A benchtop centrifuge needs a front cover that closes its 395 x 258 mm steel body and presents the controls. Take the deck's height at the front seam, mid-width, as datum. The body offers keyholes at x ±160, 19 mm down, in which the cover drops 7 mm, and a bracket gives 4.2 mm tapping screws at x ±150, 238 mm down. The control panel is tilted 45°, its centre 64 mm forward and 33 mm down: a 108.5 x 52 mm frame comes in from behind under a 115 x 59 mm foil, and an encoder's 6 mm shaft, square to the panel, comes through 100 mm right of that centre and 2 mm below it in the panel's plane. The cover may reach 120 mm forward. Mains parts lie behind it, so it mustn't feed a flame; it's wiped with 70% ethanol and takes 4 N key presses. We build 2,000 a year.

A curved cover with a sunken panel and screw bosses suits one injection moulding, and flame-retardant ABS answers the mains parts behind it. The wall is nominally 3 mm.

Everything follows a straight pull to the front. The sides taper 7°, and top and bottom 2°. The foil's seat, 116 x 60 mm, leaves 0.5 mm round the foil, and its lower wall leans outward so that the tilted recess can leave the tool. The frame's opening has 0.2 mm of play a side and widens toward the back. The encoder's hole runs along the pull instead of square to the panel, so it needs no slide; its diameter, about 10 mm, leaves room for the shaft to pass at 45°.

Four 9 mm bosses with tapered 3.4 mm pilots take the two keyhole studs and the two lower screws.

The part in build123d (millimetres):

```python
"""Fascia."""

from functools import cache
from build123d import *

WIDTH = 395
DECK = 268
FOOT_H = 10
HEIGHT = DECK - FOOT_H
WALL = 3
BOSS_D, PILOT_D = 9, 3.4  # for tapping screws 4.2
FASCIA_DRAFT, FASCIA_TAPER, FASCIA_BOW, FASCIA_EDGE, NOSE_R = 2, 7, 880, 5, 7
BROW = [(-30, 3), (-66, -29), (-98, -64)]
CHIN = [(-98, -64), (-77, -92), (-62, -124), (-42, -265)]
FASCIA_STUDS = [(x, -19) for x in (-160, 160)]
FASCIA_SCREWS = [(x, -238) for x in (-150, 150)]
PANEL = Pos(0, -64, -33) * Rot(45, 0, 0)
FOIL = (115, 59)
KNOB_AT = (100, -2)
INSERT = (108.5, 52)
UP = (Align.CENTER, Align.CENTER, Align.MIN)
CUT = Mode.SUBTRACT


@cache
def fascia_form(inset, rounded=True):
    """The fascia as a solid, inset from its outer face: bowed in plan, with a sloped brow over a hollow chin."""
    with BuildPart() as form:
        with BuildSketch(Plane.XZ), Locations((0, -HEIGHT / 2)):
            Rectangle(WIDTH - 2 * inset, HEIGHT - 2 * inset)
        extrude(amount=110)
        draft(form.faces().filter_by(Axis.Z), Plane.XZ, FASCIA_DRAFT)
        draft(form.faces().filter_by(Axis.X), Plane.XZ, FASCIA_TAPER)
        with BuildSketch(Plane.YZ) as profile:
            with BuildLine():
                ThreePointArc(*BROW)
                hollow = ThreePointArc(*CHIN[:3])
                TangentArc(*CHIN[2:], tangent=hollow % 1)
                Polyline(CHIN[3], (20, CHIN[3][1]), (20, 30), BROW[0])
            make_face()
            fillet(profile.vertices().sort_by(Axis.X)[0], NOSE_R)
            if inset:
                offset(amount=-inset, kind=Kind.INTERSECTION)
        bow = Axis((0, FASCIA_BOW, 0), (0, 0, 1))
        revolve(profile.sketch.rotate(bow, -20).faces(), bow, 40, mode=Mode.INTERSECT)
        if rounded:
            fillet([e for e in form.edges() if e.center().Y < -1 and e in form.faces().filter_by(GeomType.PLANE).edges()], FASCIA_EDGE - inset)
    return form.part


def panel_recess(inset):
    """The foil's seat; its lower wall leans out to leave the mould."""
    with BuildPart() as recess:
        with BuildSketch(Plane(PANEL).offset(-inset)):
            RectangleRounded(FOIL[0] + 1 + 2 * inset, FOIL[1] + 1 + inset, 3)
        with BuildSketch(Plane(PANEL).offset(6 - inset)), Locations((0, -3)):
            RectangleRounded(FOIL[0] + 4 + 2 * inset, FOIL[1] + 9 + 2 * inset, 3)
        loft()
    return recess.part


panel = Plane(PANEL)
with BuildPart() as bosses:
    with Locations(Plane.XZ), Locations(*FASCIA_STUDS, *FASCIA_SCREWS):
        Cone(BOSS_D / 2, BOSS_D / 2 + 0.5, 50, align=UP)
        Cone(PILOT_D / 2, PILOT_D / 2 - 0.45, 50, align=UP, mode=CUT)
    add(panel_recess(WALL))
    add(fascia_form(WALL / 2, False), mode=Mode.INTERSECT)
with BuildPart() as fascia:
    add(fascia_form(0))
    add(fascia_form(WALL), mode=CUT)
    add(bosses.part)
    add(panel_recess(0), mode=CUT)
    for z, grow in ((0, 0), (-WALL, 1)):  # the panel frame's opening widens toward the back
        with BuildSketch(panel.offset(z)), Locations((0, 1.7 * grow)):
            RectangleRounded(INSERT[0] + 0.4 + 0.2 * grow, INSERT[1] + 0.4 + 3.4 * grow, 1.5)
    loft(mode=CUT)
    shaft = (PANEL * Pos(*KNOB_AT, -1)).position
    with Locations(Plane.XZ), Locations((shaft.X, shaft.Z, 75)):
        Cone(5.4, 4.6, 50, mode=CUT)

result = fascia.part
```
